If the ropes that carry an X-ray tube go slack, they mustn't jump off their drum. Design the piece that keeps them on. Measured from the drum's end, the flanges have a radius of 35 mm up to 30 mm, 65 mm from 52 to 54, 97 mm from 76 to 79, and 97 mm again from 141 to 161. Between them lie 2, 2 and 4 mm ropes. A steel deck lies 157 mm above the drum's axis, and two M5 countersunk screws can come down through it, 40 and 140 mm from the drum's end. The drum turns at up to about 42 rpm when the tube is moved by hand, and the ropes touch the piece only when something has gone wrong. 200 a year.

A rope can't pass a gap thinner than itself, so the lower edge follows the drum in three steps, each 1 mm above its flange: at 36, 66 and 98 mm from the axis. The thinnest rope is 2 mm. Where the edge steps up beside a taller flange, 1.5 mm stays free sideways.

I cut it from 12 mm acetal plate. A loose rope that rubs on it gets no burr and makes little noise, and if the drum ever touches, the plastic gives way and the flange survives. A water jet cuts the stepped outline in one pass; a laser would melt the edge of so thick a plate, and hot acetal gives off formaldehyde.

The piece hangs from the deck by its straight top edge, 133 mm long. Two M5 threads, 16 mm deep, are tapped into that edge, with 3.5 mm of plastic on each side of the screw. That's enough for a part that carries only its own weight and the push of a slack rope.

The model, in build123d:

```python
"""Drum keeper. Hangs from the deck close over the drum's flanges; x runs along the drum from its end, y up from its axis"""

import math
from build123d import *

UP = (0, 0, 1)
RIGHT = (1, 0, 0)
BACK = (0, 1, 0)
HANG = (Align.CENTER, Align.CENTER, Align.MAX)
MAGNET = (50, 30, 20)
MAGNET_FLOAT = 2
BRAKE_H = MAGNET[2] + MAGNET_FLOAT
STRIP_T = 3
KEEPER_GAP = 1
BRIDGE_Z = 2720
DECK_TOP, DECK_T = BRIDGE_Z - STRIP_T - BRAKE_H, 8
DECK_Z = DECK_TOP - DECK_T
DRUM_Z = 2530
DRUM_L = 161
BARREL_ZS = [(30, 52), (54, 76), (79, 141)]
DRUM_RIMS = (35, 65, 97)
COMB_T, COMB_SCREWS = 12, (40, 140)


def at(origin, z=UP, x=None):
    """A place: its origin, and the ways in which its z and x point."""
    return Plane(origin, x or (BACK if abs(z[0]) > 0.9 else RIGHT), z).location


def holes(places, d, depth, sink=0):
    """Holes that run against each place's z, cut from the piece that is being built."""
    with Locations(*places):
        Cylinder(d / 2, depth, align=HANG, mode=Mode.SUBTRACT)
        if sink:
            Cone(d / 2, sink / 2, (sink - d) / 2, align=HANG, mode=Mode.SUBTRACT)


def path(points, close=False):
    """Straights through corners (x, y), with an arc at each corner (x, y, radius)."""
    corners, edges, ends = [Vector(*p[:2]) for p in points], [], []
    for k, (p, corner) in enumerate(zip(points, corners)):
        if len(p) > 2:
            a, b = (corners[k - 1] - corner).normalized(), (corners[(k + 1) % len(points)] - corner).normalized()
            half = math.radians(a.get_angle(b)) / 2
            reach = p[2] / math.tan(half)
            ends.append((corner + a * reach, corner + (a + b).normalized() * (p[2] / math.sin(half) - p[2]), corner + b * reach))
        else:
            ends.append((corner,))
    for k, end in enumerate(ends):
        if len(end) == 3:
            edges.append(Edge.make_three_point_arc(*end))
        if (close or k + 1 < len(ends)) and (end[-1] - ends[(k + 1) % len(ends)][0]).length > 1e-6:
            edges.append(Edge.make_line(end[-1], ends[(k + 1) % len(ends)][0]))
    return Wire(edges)


def outline(points, mode=Mode.ADD):
    """Adds the face inside such corners to the sketch that is being drawn."""
    area = sum(a[0] * b[1] - a[1] * b[0] for a, b in zip(points, points[1:] + points[:1]))
    add(Face(path(points if area > 0 else points[::-1], close=True)), mode=mode)


top, ends = DECK_Z - DRUM_Z, [BARREL_ZS[0][0] - 8, *(far - 1.5 for _, far in BARREL_ZS[:2]), DRUM_L - 6]
with BuildPart() as part:
    with BuildSketch():
        outline([*[(z, rim + KEEPER_GAP) for k, rim in enumerate(DRUM_RIMS) for z in ends[k:k + 2]], (ends[-1], top), (ends[0], top)])
    extrude(amount=COMB_T / 2, both=True)
    holes([at((z, top, 0), BACK) for z in COMB_SCREWS], 5, 16)

result = part.part
```
